A spacer is wanted at the top of a gripper's front support. Below it lies a square tube 25 mm wide that runs across the gripper; above it, exactly 25 mm higher, lies the underside of an arm 38 mm wide. Both are welded to it. The jaw's pivot fork ends 1 mm ahead of the lower tube's front face, so the spacer can't project forward. There is free space behind. The worst load is a hand pushing the arm fore and aft with 200 N. The yearly number is 24.

Stock tube 25 mm square fills the gap without machining, so the spacer is one saw cut of S235 with a 2 mm wall.

Its bore runs along the arm. Two walls then stand in the direction of the push and carry it in shear, at 200 / (2 x 28 x 2) = about 2 MPa. Turned across the arm, the same piece would rack like an open frame, and its walls would bend at about 60 MPa.

It is 28 mm long. The front end lies flush with the tube below, clear of the pivot fork, and the rear end overhangs by 3 mm. The ends stay open.

The model, in CadQuery:

```python
"""Top tube."""

import cadquery as cq

TUBE, TUBE_WALL, TUBE_R = 25, 2, 2.5
TOP_TUBE_LEN = 28
length = TOP_TUBE_LEN

bore = (
    cq.Workplane("XY", origin=(0, 0, TUBE / 2))
    .box(TUBE - 2 * TUBE_WALL, length, TUBE - 2 * TUBE_WALL)
    .edges("|Y")
    .fillet(TUBE_R - TUBE_WALL)
)

tube = (
    cq.Workplane("XY", origin=(0, 0, TUBE / 2))
    .box(TUBE, length, TUBE)
    .edges("|Y")
    .fillet(TUBE_R)
    .cut(bore)
)

result = tube
```
